A rescue parachute's canister stands in the middle of a drone, between two cross frames. We need the floor under it.

Measure from the canister's axis, x across and y along.
- The frames have level shelves, 12 mm wide, centred at y ±57. Their screws come up from below at x ±34. The shelves lie in windows 106 mm wide.
- The canister is 99 mm across and is bolted by M3 screws from inside at x ±25, y ±25.
- Two button heads, 5.7 mm across, stand out of its base at x ±8, y 0, and two thin igniter leads come out at the centre.
- Batteries begin at y ±80.

Firing throws the canopy upward and pushes down with an estimated 400 N for about 15 ms. The canopy's own pull goes elsewhere. The bay is dry. Yearly number: 40.

This is a flat floor with holes, so I rout it from 3 mm phenolic laminate. It needs no tooling, and it insulates round the igniter leads.

At 98 x 128 mm it covers both shelves, slides into the 106 mm windows and stays clear of the batteries. Spread over the 102 mm between the shelves, 400 N gives 5.1 N m. Across the middle 70 mm of width is left beside the centre hole, so the stress is about 49 MPa. That ignores help from the canister's floor, but a firing test must confirm the load.

The 28 mm centre hole clears the two screw heads and lets the leads through. All eight fixing holes are 4.2 mm, for pressed-in M3 nuts, because 3 mm of laminate is too thin to tap. Nobody then has to hold a nut inside the bay.

The part in FreeCAD (millimetres):

```python
"""Parachute plate."""

import FreeCAD as App
import Part
from FreeCAD import Vector

PLATE = 3
YOKE_Y = 57
YOKE_T = 12
CHUTE_PLATE_W = 98
CHUTE_PLATE_SCREW_X = 34
CAN_BOLT = 25
PRESS_NUT_HOLE = 4.2
SIDES = (-1, 1)


def corners(a, b):
    return [(sa * a, sb * b) for sa in SIDES for sb in SIDES]


def drill(shape, point, d, depth):
    return shape.cut(Part.makeCylinder(d / 2, depth, point))


def centred(width, length, height, r):
    box = Part.makeBox(width, length, height, Vector(-width / 2, -length / 2, 0))
    upright = [e for e in box.Edges if e.BoundBox.ZLength > height / 2]
    return box.makeFillet(r, upright)


part = centred(CHUTE_PLATE_W, 2 * YOKE_Y + YOKE_T + 2, PLATE, 6)
for x, y in corners(CHUTE_PLATE_SCREW_X, YOKE_Y) + corners(CAN_BOLT, CAN_BOLT):
    part = drill(part, Vector(x, y, 0), PRESS_NUT_HOLE, PLATE)
part = drill(part, Vector(0, 0, 0), 28, PLATE)

result = part
Part.show(result)
```
